- Closes a case that holds one circuit board in a satellite, and steadies the board's two connectors.
- The case's rim measures 150 × 190 mm with 4 mm corner radii. It has four M3 threads, at x = ±60 and y = ±91.7 mm from its middle.
- Two 37-pin D-sub sockets stand with their flanges level with the rim, centred at x = 0 and y = -66 and -42 mm, long side along x.
- Each mating plug's shell measures 56.4 × 9.4 mm and dips below the lid's outer face.
- Each socket has M3 threads for jack posts at ±31.75 mm. The posts' hexagons are 5 mm across flats, with 7 mm of thread below.
- Plugs weigh 40 g each; launch gives 35 g.
- Vacuum; the case must stay a closed metal box.
- Needed: 900 a year.

The lid has to do more than cover. The jack posts clamp each socket's flange against it, so plugging forces and the 14 N of a plug at 35 g go into the case and not into solder joints.

A flat sheet does this. I cut it by laser from 2 mm 5052-H32, which leaves the posts 5 mm of thread in the sockets. The outline follows the rim, with four 3.4 mm holes for M3 screws.

Each connector gets two overlapping cut-outs. A window of 57.4 × 10.4 mm leaves the plug's shell 0.5 mm a side. A slot of 66.7 × 3.2 mm through the same centre lets the posts' threads pass. It is narrower than the hexagons, which therefore bear on 0.9 mm of sheet along each edge. Between the two windows 13.6 mm of metal remains. The sheet is anodised, but masked where it meets the rim and the sockets' flanges, so that case, lid and the flanges that close its cut-outs stay in electrical contact.

The model, in build123d:

```python
"""Electronics lid."""

from dataclasses import dataclass
from build123d import *

CASE_L = 150
CASE_W = 190
LID_T = 2
SOCKET_Y = (-66, -42)


@dataclass(frozen=True)
class Connector:
    """A D-sub pair on an electronics case: its two pieces, its pins, the span of its jack posts, and its place."""
    socket: str
    plug: str
    pins: int
    span: float
    x: float
    y: float
    male: bool = False

    @property
    def jacks(self):
        return [(-self.span / 2, 0), (self.span / 2, 0)]


SOCKETS = [Connector("Socket", "Plug", 37, 63.5, 0, y) for y in SOCKET_Y]
CLEAR = {3: 3.4, 4: 4.5, 5: 5.5, 8: 9}


def corners(x, y):
    return [(i * x, k * y) for i in (-1, 1) for k in (-1, 1)]


def lid_bolts(length, width):
    return corners(length / 2 - 15, width / 2 - 3.3)


def lid(length, width, windows, rounds=()):
    with BuildPart() as part:
        with BuildSketch():
            RectangleRounded(length, width, 4)
            with Locations(*lid_bolts(length, width)):
                Circle(CLEAR[3] / 2, mode=Mode.SUBTRACT)
            for x, y, w, h in windows:
                with Locations((x, y)):
                    RectangleRounded(w, h, min(2, h / 2 - 0.1), mode=Mode.SUBTRACT)
            for x, y, d in rounds:
                with Locations((x, y)):
                    Circle(d / 2, mode=Mode.SUBTRACT)
        extrude(amount=LID_T)
    return part.part


connectors = SOCKETS

result = lid(CASE_L, CASE_W, [(c.x, c.y, *size) for c in connectors for size in ((c.span - 6.1, 10.4), (c.span + 3.2, 3.2))])
```
